Between samples, a dosing nozzle that travels over an instrument's deck rinses itself into a fixed vessel. Design that vessel.

Datum: deck's top, vessel's axis.
- Hold at least 100 mL, and drain empty by gravity.
- The lowest moving tip passes 137 mm above the deck. The rim should come within 25 mm of it, against splashes.
- Racks on both sides come as near as 51 mm to the axis.
- The deck is PTFE, 11 mm thick, and its underside can be reached before assembly. Nothing may leak through it.
- Waste leaves to the rear by an R 1/4 connector and a 10 mm hose. The hose falls straight at 3° to the deck's rear edge, 364 mm behind the axis.
- Fluids: dilute nitric and hydrochloric acid.
- Quantity: 200 a year.

PTFE rod resists both acids, and a round vessel is turned in one piece without joints. It is 52 mm across and 121 mm high, 16 mm under the passing tip. A 42 mm bore, 88 mm deep, holds 122 mL and leaves a 5 mm wall.

The drain sets the foot's height. Over 364 mm, 3° takes 19 mm, and the hose's half thickness takes 5 mm, so the port's line starts 24 mm above the deck. It slopes at the same 3°. A 12 mm sump leads to it, and the 6 mm drain bore lies slightly below the sump's floor where they meet, so the vessel empties but for drops on its flat floors and in the port's thread run-out.

A 33.9 mm pilot, 3 mm high, centres the vessel in a blind seat in the deck. Two blind M4 threads from below end 9 mm under the sump, so the screws open no path out of the vessel. Their holes do pierce the deck under the pilot, so an FKM O-ring, 34 x 1.5 mm, lies round the pilot in a counterbore of the deck, 38 mm wide and 1.15 mm deep. The vessel's foot squeezes it by 23%, which keeps what is spilt on the deck from these holes.

The model, in CadQuery:

```python
"""Well."""

import math
import cadquery as cq

SIDES = (-1, 1)
PITCH = {3: 0.5, 4: 0.7, 5: 0.8, 6: 1.0, 8: 1.25}
LEAD_IN = 0.5
DOWEL_PLAY = 0.1

WELL_D = 52
WELL_H = 121
WELL_BORE = 42
WELL_DEEP = 88
WELL_PILOT, WELL_PILOT_H, WELL_SCREWS, SUMP_D, SUMP_DEEP = 34, 3, [(s * 10, 0) for s in SIDES], 12, 100  # it stands in a blind seat of the deck
DRAIN_D = 6
DRAIN_Z = 24
DRAIN_FALL = math.radians(3)
DRAIN_WAY = (0, math.cos(DRAIN_FALL), -math.sin(DRAIN_FALL))
PIPE_D = 13.16
PIPE_CORE = 11.8
PIPE_L = 10


def blind_threads(body, points, z, size, depth):
    """Cuts tapped holes upwards from points on the face at z."""
    face = cq.Workplane("XY", origin=(0, 0, z)).pushPoints(points)
    thread = face.circle(size / 2).extrude(depth)
    core = face.circle((size - PITCH[size]) / 2).extrude(depth + 2 * PITCH[size])
    return body.cut(thread).cut(core)


def on_drain(along):
    """A point of the drain's line, so far from the well's axis."""
    return (0, along * DRAIN_WAY[1], DRAIN_Z + along * DRAIN_WAY[2])


def make_well():
    r, pilot = WELL_D / 2, (WELL_PILOT - DOWEL_PLAY) / 2
    well = (
        cq.Workplane("XZ")
        .polyline([
            (0, -WELL_PILOT_H),
            (pilot - LEAD_IN, -WELL_PILOT_H),
            (pilot, LEAD_IN - WELL_PILOT_H),
            (pilot, 0),
            (r, 0),
            (r, WELL_H - 1),
            (r - 1, WELL_H),
            (0, WELL_H),
        ])
        .close()
        .revolve(360, (0, 0, 0), (0, 1, 0))
    )

    top = cq.Workplane("XY", origin=(0, 0, WELL_H))
    well = well.cut(top.circle(WELL_BORE / 2).extrude(-WELL_DEEP))
    well = well.cut(top.circle(SUMP_D / 2).extrude(-SUMP_DEEP))

    drain = cq.Plane(origin=on_drain(r + 1), xDir=(1, 0, 0), normal=DRAIN_WAY)
    for d, depth in ((PIPE_D, PIPE_L + 2), (PIPE_CORE, PIPE_L + 4), (DRAIN_D, r - 2)):
        well = well.cut(cq.Workplane(drain).circle(d / 2).extrude(-(depth + 1)))

    return blind_threads(well, WELL_SCREWS, -WELL_PILOT_H, 4, 13.5)


result = make_well()
```
